The upright spine of a robot's torso, a 40 mm square tube, is to be hidden by two shells that meet in the plane through its centre; this is the front one, with heights counted from the top of the beam it stands on. The head tilts about an axis 452 mm up, on a neck support 69 mm wide that starts 394 mm up and reaches 36.7 mm ahead of the joint, and the head must be free to bend forward 60°. Two ribs on the spine, 60 and 260 mm up, offer flat faces 80 × 30 mm, 37.5 mm ahead of the joint, for fixing; no screws should show in front, the shell bears nothing but touch, and 100 a year are made.

With no load to carry, the shell can be thin: 2.5 mm ABS, vacuum-formed. The sides have 3° of draft toward the front, and the chamfers have rounded edges so that the sheet doesn't thin out there. Before the neck is cut, the shape is the same as a rear half would need, so one plug can serve both.

The shell is 40 mm deep, which puts its inner face on the ribs at 37.5 mm. It is bonded to them, so the front has no screws. The stem is 118 mm wide and flares to a chest of 198 mm between 302 and 370 mm up.

The top is rounded about the tilt axis, with the neck support 0.8 mm inside it. A routed opening 70 mm wide, from 400 mm up and open at the top, gives the neck room to bend forward. The shell stands 0.5 mm above the beam.

The model, in CadQuery:

```python
"""Torso front. The beam's top lies at z = 800, the joint at y = 0, and the front faces -y."""

import math
import cadquery as cq

BEAM_TOP = 800
SHELL_WALL = 2.5
DRAFT = 3
SEAM_GAP = 0.5
TORSO_R = 40
STEM_HALF = 59
CHEST_HALF = 99
TORSO_CHAMFER = (10, 6)
FLARE_Z, TILT_Z, NECK_FLOOR, NECK_HALF = (1102, 1170), 1252, 1200, 35


def both_sides(half):
    return [(-u, v) for u, v in half] + half[::-1]


def outline(corners, radius):
    """A polygon; all corners but the topmost are rounded."""
    return cq.Sketch().polygon([*corners, corners[0]]).vertices("not >Y").fillet(radius)


def torso_section(half, inset):
    """The torso's section, from the seam round the chamfers and the face."""
    wide, deep = TORSO_CHAMFER
    side = half - (TORSO_R - deep) * math.tan(math.radians(DRAFT))
    quarter = [
        (half - inset, 0),
        (side - inset, deep - TORSO_R + 0.57 * inset),
        (side - wide - 0.28 * inset, inset - TORSO_R),
    ]
    return outline(both_sides(quarter), 5.5 - inset)


def torso_form(inset=0, below=0):
    """The front half of the torso as a solid, its seam at y = 0."""
    kink = 0.27 * inset
    bottom = BEAM_TOP + 0.5 - below
    flare_start, flare_end = FLARE_Z[0] + kink, FLARE_Z[1] + kink
    stem = torso_section(STEM_HALF, inset)
    chest = torso_section(CHEST_HALF, inset)

    lower = cq.Workplane("XY", origin=(0, 0, bottom)).placeSketch(stem).extrude(flare_start - bottom)
    flare = (
        cq.Workplane("XY", origin=(0, 0, flare_start))
        .placeSketch(stem, chest.moved(cq.Location(cq.Vector(0, 0, flare_end - flare_start))))
        .loft(ruled=True)
    )
    upper = cq.Workplane("XY", origin=(0, 0, flare_end)).placeSketch(chest).extrude(TILT_Z - flare_end)
    shoulder = (
        cq.Workplane("XY", origin=(0, 0, TILT_Z))
        .placeSketch(chest)
        .revolve(90, (0, 0, 0), (-1, 0, 0))
    )
    return lower.union(flare).union(upper).union(shoulder)


def neck_opening():
    half = [(NECK_HALF - 9, NECK_FLOOR), (NECK_HALF, NECK_FLOOR + 9), (NECK_HALF, TILT_Z + 60)]
    return cq.Workplane("XZ", origin=(0, 1, 0)).placeSketch(outline(both_sides(half), 6)).extrude(TORSO_R + 2)


def torso_blank():
    seam = cq.Workplane("XY", origin=(0, 0, BEAM_TOP - 1)).box(
        2 * CHEST_HALF + 10, SEAM_GAP, TILT_Z + TORSO_R - BEAM_TOP + 10, centered=(True, True, False)
    )
    return torso_form().cut(torso_form(SHELL_WALL, 1)).cut(seam)


result = torso_blank().cut(neck_opening())
```
